A valve actuator's gearbox sits in a die-cast tray. This piece holds one long edge of the gearbox down; larger screws elsewhere take the drive's torque.

Measured from the midpoint between two screw holes in the tray's boss:
- the holes are tapped M2, 6 deep, 10 mm apart along the edge;
- the boss reaches 5 mm outward and is 20 mm wide;
- the gearbox's top is level with the boss, begins about 5 mm inward and stays flat until 12 mm inward, where it starts to rise.

Screw heads must not stand proud, as hands and cloths pass over them. The actuator works in damp plant rooms from -30 to 50 °C. 20,000 a year.

The boss and the gearbox are level, so a flat blank does the job with no bend. It is stamped from 2 mm DC01 steel, 20 mm wide and 17 mm long, and painted against the damp. It ends flush with the boss on the outside and stops 12 mm inward, where the gearbox's top starts to rise. That leaves about 7 mm of overlap on the gearbox.

Two 2.4 mm holes, 10 mm apart, take M2 countersunk screws. The countersinks open to 4.7 mm and go 1.15 mm deep, so 0.85 mm of plain hole remains below. With two screws the clip cannot swing off the edge. The outer corners are rounded to 4.9 mm and the inner ones to 1.2 mm, so no corner catches a hand. The rim itself is drawn square and stamping leaves a burr on it, so the blanks must be tumbled before painting, to break the edges by about 0.2 mm.

The part in build123d (millimetres):

```python
"""Wide clip."""

from build123d import *

ON_AXIS = [(0, 0)]


def paired(*points):
    """The points and their mirror images across the x axis."""
    return [*points, *((x, -y, *r) for x, y, *r in reversed(points))]


CLIP_T = 2
CLIP_W = 10
CLIP_REACH = 12
CLIP_PITCH = 10
CLIP_HOLE = 2.4
CLIP_SINK = 4.7


def upward(faces):
    return Sketch([f if f.normal_at().Z > 0 else -f for f in faces])


def outline(corners, grow=0):
    """A polygon of (x, y) or (x, y, radius) corners."""
    with BuildSketch() as s:
        Polygon(*(c[:2] for c in corners), align=None)
        for x, y, *radius in corners:
            if radius:
                fillet(s.vertices().sort_by_distance((x, y, 0))[0], radius[0])
        if grow:
            offset(amount=grow)
    return upward(s.faces())


def prism(sketch, z0, z1, draft=0, mode=Mode.ADD, plane=Plane.XY):
    """Extrudes a sketch from z0 to z1, up or down, narrowing by the draft."""
    solids = [Solid.extrude(f, (0, 0, z1 - z0)) for f in sketch.faces()]
    if draft:
        solids = [s.draft([f for f in s.faces() if abs(f.normal_at().Z) < 0.5], Plane.XY if z1 > z0 else -Plane.XY, draft) for s in solids]
    return add([s.moved(plane.location * Pos(0, 0, z0)) for s in solids], mode=mode)


def clip_outline(wide, reach=CLIP_REACH):
    half = (CLIP_W + CLIP_PITCH * wide) / 2
    return outline(paired((CLIP_W / 2, half, CLIP_W / 2 - 0.1), (-reach, half, 1.2)))


def clip_holes(wide):
    return paired((0, CLIP_PITCH / 2)) if wide else ON_AXIS


wide = True

with BuildPart() as p:
    prism(clip_outline(wide), 0, CLIP_T)
    with Locations(*((*at, CLIP_T) for at in clip_holes(wide))):
        CounterSinkHole(CLIP_HOLE / 2, CLIP_SINK / 2, counter_sink_angle=90)

result = p.part
```
